An air valve is held to a thin-walled box tube by two M3 screws that pass right through the tube. Tightened to 1 kN, they would pull its walls together. Design the piece that prevents this; two a year.

- The tube measures 15 mm along the screws and 25 mm across them, with a 1.5 mm wall.
- The screws sit 8 mm to each side of the tube's middle, so each axis is only 3 mm from the inner face of a side wall.
- The wall under the valve may be opened to let the piece in. The opposite wall keeps a 3.4 mm hole.
- The valve must lie flat on the tube.

The piece has to carry the screw's clamp force between the valve and the far wall, so it is a plain sleeve round the screw, turned from 6061-T6 bar.

Its length is 15 - 1.5 = 13.5 mm. It seats on the inside of the far wall and ends flush with the outside of the near one, where the valve presses on it.

The side wall limits the diameter: with 3 mm from the axis, anything above 6 mm fouls. I take 5.5 mm, which leaves 0.25 mm. The bore is 3.4 mm for an M3 screw.

Edges are broken by 0.3 mm so the sleeve slips in. That leaves an end face of about 9.8 mm², and 1 kN gives roughly 100 MPa, well below the alloy's yield.

The part in build123d (millimetres):

```python
"""Valve sleeve."""

from build123d import *

WALL = 1.5
SLIM = 15  # narrow side of the light tubes
CLEARANCE = {3: 3.4, 4: 4.5, 5: 5.5, 6: 6.6, 8: 9}
VALVE_SLEEVE_D = 5.5


def turned(profile):
    """The solid of revolution about z of a closed (radius, z) profile."""
    with BuildSketch(Plane.XZ) as section:
        Polygon(*profile, align=None)
    revolve(section.sketch, Axis.Z)


def spacer(d, bore, length):
    turned([(bore / 2, 0), (d / 2 - 0.3, 0), (d / 2, 0.3), (d / 2, length - 0.3), (d / 2 - 0.3, length), (bore / 2, length)])


with BuildPart() as sleeve:
    spacer(VALVE_SLEEVE_D, CLEARANCE[3], SLIM - WALL)

result = sleeve.part
```
